Design the piece that holds a quadcopter's battery on its deck and carries the middle of both guards. The battery is 17.6 mm wide and 14.5 mm high with 2 mm corner radii, and the edges of its ends are rounded to 1.2 mm; it slides in from the tail by hand and must stay against a 20 N pull, in air up to 40 °C. From the centre of the flat deck, M2 guard screws pass upright at y ±18, and the deck has 1.5 mm holes at y ±11.5. The guards are 2 mm plates whose undersides fall outward at 30 degrees and lie 5.8 mm above the deck at the screws. Each has a notch 7 mm wide in its inner edge, about 14 mm from the centre line. Production is 800 a year.

A hand-changed battery with no buckle means that the strap itself must grip, so it is an elastic loop, moulded in TPU of 95 Shore A.

The loop is 6 mm wide and its opening is 13.8 mm high, 0.7 mm less than the battery. The side walls are 1.3 mm thick and about 12.5 mm long, so they stretch by some 6 percent. At about 45 MPa the two walls then pull with some 39 N, and with friction of 0.45 above and below the battery I expect a new loop to hold against about 35 N at 20 °C. At 40 °C, and once the TPU has relaxed, about a third of that goes. Walls of 0.9 mm would then keep only some 17 N, which misses the 20 N; these keep about 24 N. A pull test at 40 °C, on a battery that has sat in the loop for an hour, must confirm it. The top bar's underside rises toward the tail as a lead-in, and its rear edge has a thumb notch. The notch leaves 0.6 mm of the rise at the middle and up to 0.8 mm toward the sides; the battery's rounded end does the rest.

On each side a wedge-shaped wing fills the space between deck and guard, with the screw passing through it. A 2.1 mm gap between wing and loop leaves the wall free to stretch. A lip on the wing stands in the guard's notch and places it. Two pegs fit the deck's holes, so the strap sits in place while the guards are screwed on.

CAD program (CadQuery, mm):

```python
"""Battery strap. A soft loop whose side walls stretch, between two wings that carry the guards and fill their notches."""

from math import cos, radians, sin, sqrt, tan
import cadquery as cq

PLATE_T = 2
PLATE_Z = 21
DECK_Z = PLATE_Z + PLATE_T
STACK_PITCH = 25.5  # the whoop board pattern: 25.5 mm square, M2
STACK_R = STACK_PITCH / sqrt(2)
M2_CLEAR = 2.2
PEG_HOLE = 1.5
PEG_L = 1.5
STRAP_PEG_Y = 11.5
GUARD_T = 2
SLOPE = 30
RIDGE_Z = 41.5
NOTCH_S = 16.7
WALL = 1.2
STRAP_W, STRAP_WALL, STRAP_TOP, STRAP_ROOT_Z, WING_Y = 6, 1.3, 39.9, 25.5, 21.3
STRAP_STRETCH = 0.7  # the empty loop is this much lower than the pack, which its grip alone holds, against a pull of about 35 N when new and at 20 °C, and 24 N when relaxed and at 40 °C
PACK_W = 17.6
PACK_H = 14.5
PACK_R = 2
PACK_Z = DECK_Z + WALL


def guard_top(y):
    return RIDGE_Z - abs(y) * tan(radians(SLOPE))


def guard_under(y):
    return guard_top(y) - GUARD_T / cos(radians(SLOPE))


def peg(d):
    """Hangs from z = 0, with a lead-in."""
    return turned([(0, 0), (d / 2, 0), (d / 2, 0.3 - PEG_L), (d / 2 - 0.2, -PEG_L), (0, -PEG_L)])


def turned(profile):
    """A solid of revolution about z through points (radius, z)."""
    return cq.Workplane("XZ").polyline(profile).close().revolve(360, (0, 0), (0, 1))


notch = (NOTCH_S - 0.1) * cos(radians(SLOPE))
step, outer = notch - GUARD_T * sin(radians(SLOPE)), PACK_W / 2 + STRAP_WALL
half = [(0, STRAP_TOP), (0, DECK_Z), (WING_Y, DECK_Z), (WING_Y, guard_under(WING_Y)), (step, guard_under(step)), (notch, guard_top(notch)), (notch - WALL, guard_top(notch - WALL)),
        (step - WALL, guard_under(step - WALL)), (step - WALL, STRAP_ROOT_Z), (outer, STRAP_ROOT_Z), (outer, STRAP_TOP - 0.6), (outer - 0.6, STRAP_TOP)]
root_z = STRAP_ROOT_Z - DECK_Z
strap = (
    cq.Workplane("YZ")
    .polyline([(y, z - DECK_Z) for y, z in half])
    .close()
    .extrude(STRAP_W / 2, both=True)
    .edges(cq.selectors.BoxSelector((-1, outer - 0.1, root_z - 0.1), (1, step - WALL + 0.1, root_z + 0.1)))
    .edges("|X")
    .fillet(1)
    .mirror("XZ", union=True)
)
pack = (
    cq.Workplane("XY", origin=(0, 0, PACK_Z - DECK_Z))
    .box(2 * STRAP_W, PACK_W, PACK_H - STRAP_STRETCH, centered=(True, True, False))
    .edges("|X")
    .fillet(PACK_R - 0.5)
)
strap = strap.cut(pack)

# Lead-in for the pack under the top bar, and the thumb notch in it
roof_z = PACK_Z - DECK_Z + PACK_H - STRAP_STRETCH
lead_in = (
    cq.Workplane("XZ")
    .polyline([(-1, roof_z), (STRAP_W / 2, roof_z), (STRAP_W / 2, roof_z + STRAP_STRETCH + 0.3)])
    .close()
    .extrude(PACK_W / 2 - PACK_R + 0.5, both=True)
)
top = cq.Workplane("XY", origin=(0, 0, STRAP_TOP - DECK_Z))
thumb = (
    top.polyline([(STRAP_W / 2, -8.6), (STRAP_W / 2, 8.6), (1.4, 6), (1.4, -6)])
    .close()
    .extrude(roof_z - PACK_R - STRAP_TOP + DECK_Z)
)
strap = strap.cut(lead_in).cut(thumb)

strap = strap.copyWorkplane(top).pushPoints([(0, -STACK_R), (0, STACK_R)]).hole(M2_CLEAR)
for y in (-STRAP_PEG_Y, STRAP_PEG_Y):
    strap = strap.union(peg(PEG_HOLE).translate((0, y, 0)))

result = strap
```
